Seal the joint between a motor's connector housing and the plug that is latched onto it.

The housing's mouth is a flat rim, 73 x 43 mm outside with 4 mm corners. In its middle lies the pin insert's fixing plate, 64 x 34 mm, standing 1.5 mm proud; the seal must go round it. When the plug is latched, its rim stops 2 mm from the mouth.

The latch is closed by one hand with about 30 N, and the joint must then keep out dust and splashing water. The plug is changed now and then over the years, and the seal has to stay on the housing when it is pulled. 20,000 a year.

The hand force decides the material. The strip covers about 810 mm². Squeezed by a third, solid rubber of 1.5 MPa would push back with some 400 N, far too much for a light lever. Foam gives way at a fraction of that, and closed cells keep the water from soaking through.

It starts 3 mm thick and ends at 2 mm, enough squeeze to follow a slightly uneven cast rim.

The outline is the rim's own, 73 x 43 mm with 4 mm corners. The window is 65 x 35.6 mm, which clears the insert's plate by 0.5 mm at the ends and 0.8 mm at the sides. That leaves a strip 3.7 to 4 mm wide, enough to glue to the rim. A flat frame like this is cut from sheet on a steel-rule die, which costs little.

The part in FreeCAD (millimetres):

```python
"""Mouth gasket."""

import FreeCAD as App
import Part
from FreeCAD import Vector

MOUTH_FOAM = 3  # closed cells; the latched plug squeezes it to 2
MOUTH = (73, 43)
MOUTH_GASKET = (MOUTH_FOAM, (*MOUTH, 4), (MOUTH[0] - 8, MOUTH[1] - 7.4, 1))


def rounded_box(length, width, radius, height):
    box = Part.makeBox(length, width, height, Vector(-length / 2, -width / 2, 0))
    corners = [e for e in box.Edges if e.BoundBox.ZLength > height / 2]
    return box.makeFillet(radius, corners)


def frame_plate(thickness, outline, window):
    return rounded_box(*outline, thickness).cut(rounded_box(*window, thickness))


result = frame_plate(*MOUTH_GASKET)
Part.show(result)
```
